Inside a toy robot, this rod carries the left hip's motion up to the left shoulder, so the arm swings as it walks.

Datum: the lower peg, 4.6 mm thick and level, 11.3 mm left of the trunk's centreline. You have 3 mm of width there, and the pelvis wall inside is 16 mm from the centreline up to 12 mm above the peg. The upper peg is 3 mm thick, 19 mm behind, 60.3 above and 12.2 further out. It rises outward by 18° and rocks about 13° each way on a 9 mm crank. Along that peg you have 5.2 mm, between a disc and a washer, and a spring fills the crank's axis to 4.3 mm radius. Circuit-board posts reach 20.6 mm from the centreline at 50 mm up. The lower end goes on first. The upper peg can then be reached only from behind, and a rib in the back cover later stops the rod backing off. It carries 6.7 N either way. 100,000 a year.

The pegs differ in height, depth, width and angle, and the upper one can only be met from behind. So the rod is a cranked flat bar with an eye below and a fork above. I mould it in acetal, which runs dry on both pegs.

The bar is 3.4 × 2.4 mm. It rises straight through most of the narrow pelvis, then bends outward, over 1 mm inside its wall, and clears the board posts. Its last stretch leans 18°, so the fork stands square to the tilted peg. The bend puts the bar about 4 mm off the line of force: 6.7 N × 4.2 mm is roughly 10 MPa.

The lower eye is 4.75 mm, a running fit. The fork opens forward and drops over the peg. Its throat is 3.45 mm at mid-thickness and flares toward both faces, because the mould draws it level while the peg lies at 18° in it; a plain hole would bind. The fork's radius of 3.8 mm leaves 0.9 mm to the spring.

The model, in CadQuery:

```python
"""Left push rod, drawn in its place in the robot: X runs to the back, Y up and Z left from the trunk's centreline. The lower peg, the brief's datum, is at (-10, 144, 11.3)."""

import math
import cadquery as cq

FINE_DRAFT = 0.6  # bosses and bores
HIP = (0, 144)
CRANK_R = 10
CRANK_PEG = 4.6
ROD_X = 11.3
ROD_T = 2.4
ARM_AT, ARM_TILT = (44, 211), 18
SWING_R = 9
EYE_Z = -21.6


def slope(degrees):
    return math.tan(math.radians(degrees))


def polar(r, degrees, about=(0, 0)):
    return about[0] + r * math.cos(math.radians(degrees)), about[1] + r * math.sin(math.radians(degrees))


def turned(at, profile):
    """A solid of revolution about Z through (diameter, height) steps."""
    points = [(0, profile[0][1]), *((d / 2, z) for d, z in profile if d), (0, profile[-1][1])]
    return cq.Workplane("XZ").polyline(points).close().revolve(360, (0, 0, 0), (0, 1, 0)).translate((*at, 0))


def socket(at, d, z, deep, draft=FINE_DRAFT):
    """A hole for a pin, with its lead-in; it is true at its far end, and parallel where draft is 0, as in the rod's eye."""
    way = math.copysign(1, deep)
    return turned(at, [(d + 0.8, z - 0.1 * way), (d + 2 * (abs(deep) - 0.3) * slope(draft), z + 0.3 * way), (d, z + deep)])


EYE_X, EYE_UP = polar(EYE_Z, ARM_TILT, ARM_AT)
FORK_R, THROAT = 3.8, [(5, -2.3), (3.45, -0.2), (3.45, 0.2), (5, 2.3)]  # the fork's width through its thickness
ROD_ENDS = (HIP[0] - CRANK_R, HIP[1]), (SWING_R, EYE_UP)


def push_rod():
    """Cranked to pass the waist; its upper end is a fork that leans with the shoulder. It drops over the shoulder crank's peg, between clutch disc and keeper washer,
    and a guide in the back keeps it there."""
    low, high = ROD_ENDS
    bends = [(low[1] - 5, ROD_X), (low[1] + 10.5, ROD_X), (low[1] + 27, 20.4), *[(high[1] + up, EYE_X - up * slope(ARM_TILT)) for up in (-8, 5)]]
    middle = ((low[0] + high[0]) / 2, (low[1] + high[1]) / 2)
    lean = math.degrees(math.atan2(high[1] - low[1], high[0] - low[0]))
    rod = cq.Workplane("XY").pushPoints([middle]).slot2D(math.dist(low, high) + 3.4, 3.4, lean).extrude(30)
    for end, r in ((low, 3.7), (high, FORK_R)):
        rod = rod.union(cq.Workplane("XY").moveTo(*end).circle(r).extrude(30))
    side = (
        cq.Workplane("YZ")
        .polyline([*[(y, z - ROD_T / 2) for y, z in bends], *[(y, z + ROD_T / 2) for y, z in bends[::-1]]])
        .close()
        .extrude(20, both=True)
    )
    mouth = (
        cq.Workplane("YZ", origin=(high[0], 0, 0))
        .polyline([(high[1] + s * w / 2, EYE_X + z) for s in (1, -1) for w, z in THROAT[::s]])
        .close()
        .extrude(-6)
    )
    return (
        rod.intersect(side)
        .cut(socket(low, CRANK_PEG + 0.15, ROD_X + ROD_T / 2, -3, 0))
        .cut(turned(high, [(w, EYE_X + z) for w, z in THROAT]))
        .cut(mouth)
    )


result = push_rod()
```
